This shaft takes the drive out of a toy's gearbox to an eccentric on each side, which swings a leg. Datum: the gearbox's middle plane, x along the axis.

- Gearbox walls: |x| = 8.5 to 10, each with a 3.15 mm bearing hole.
- Eccentrics: 3.8 mm wide, starting at |x| = 10.25, with 2.95 mm bores. They must not turn on the shaft.
- Inside sit a hub from x = −8.3 to −1 (bore 2.95 mm, fixed to the shaft) and a loose wheel from −1 to 1.8 (bore 3.15 mm).
- A spring, 4.6 mm in outer diameter, pushes the wheel against the hub. Its other end needs a seat on the shaft at x = 7.1.
- Worst load: 60 N across the shaft at an eccentric, when a child pushes a foot; torque of about 50 mN·m at 80 rpm.
- 100,000 a year.

The bores settle the diameter, 3 mm, and the load confirms it: 60 N acts 2.9 mm from the middle of the bearing, and 174 N·mm / 2.65 mm³ is 66 MPa, which is low for steel.

The open question is the spring's seat. A separate ring would be one more piece to fit, so the collar is upset from the wire itself. At 100,000 a year cold heading does that in seconds and wastes no metal, where turning would cut a 5 mm bar down to 3 mm over nearly its whole length. C10C is soft enough to head.

The collar is 5 mm wide, just larger than the spring, and 1.2 mm thick, from x = 7.1 to 8.3. It stops 0.2 mm short of the gearbox wall, so it also limits the shaft's end play.

The shaft is 28.1 mm long and ends flush with the eccentrics. Chamfers at both ends lead into the press fits, whose knurls, not drawn here, keep the eccentrics from turning.

CAD program (build123d, mm):

```python
"""Crankshaft. Its axis, x in the brief, is Z here; Z = 0 is the gearbox's middle plane."""

from math import acos, copysign, sin, tan
from build123d import *

AXLE_D = 3
LEVER_Z = 10.25
ECCENTRIC_T = 3.8
SHAFT_COLLAR = (5, 7.1, 8.3)


def outline(points, z=0, grow=0, smooth=False):
    """A closed wire through corners (x, y, radius) at height z, moved outward by grow."""
    spots = [Vector(p[0], p[1], z) for p in points]
    trios = lambda v: zip(v[-1:] + v[:-1], v, v[1:] + v[:1])
    turn = copysign(1, sum(b.cross(c).Z for _, b, c in trios(spots)))
    moved = []
    for a, b, c in trios(spots):
        m, n = ((q - p).normalized().cross(Vector(0, 0, turn)) for p, q in ((a, b), (b, c)))
        moved.append(b + (m + n) * (grow / (1 + m.dot(n))))
    if smooth:
        return Wire([Edge.make_spline(moved, periodic=True)])
    corners = []
    for (a, b, c), p in zip(trios(moved), points):
        u, v = (a - b).normalized(), (c - b).normalized()
        r = max(p[2] + grow * turn * copysign(1, v.cross(u).Z), 0.2) if len(p) > 2 and p[2] else 0
        half = acos(u.dot(v)) / 2
        corners.append((b + u * (r / tan(half)), b + (u + v).normalized() * (r / sin(half) - r), b + v * (r / tan(half))) if r else (b,))
    edges = []
    for this, after in zip(corners, corners[1:] + corners[:1]):
        if len(this) > 1:
            edges.append(Edge.make_three_point_arc(*this))
        edges.append(Edge.make_line(this[-1], after[0]))
    return Wire(edges)


def turned(profile, on=Plane.XY):
    """A solid turned about the plane's normal from corners (radius, place, corner radius)."""
    return on * Solid.revolve(Plane.XZ * Face(outline(profile)), 360, Axis.Z)


def crankshaft_profile():
    r, end, (d, low, high) = AXLE_D / 2, LEVER_Z + ECCENTRIC_T, SHAFT_COLLAR
    return [(0, -end), (r - 0.3, -end), (r, 0.4 - end), (r, low), (d / 2, low), (d / 2, high), (r, high), (r, end - 0.4), (r - 0.3, end), (0, end)]


with BuildPart() as shaft:
    add(turned(crankshaft_profile()))

result = shaft.part
```
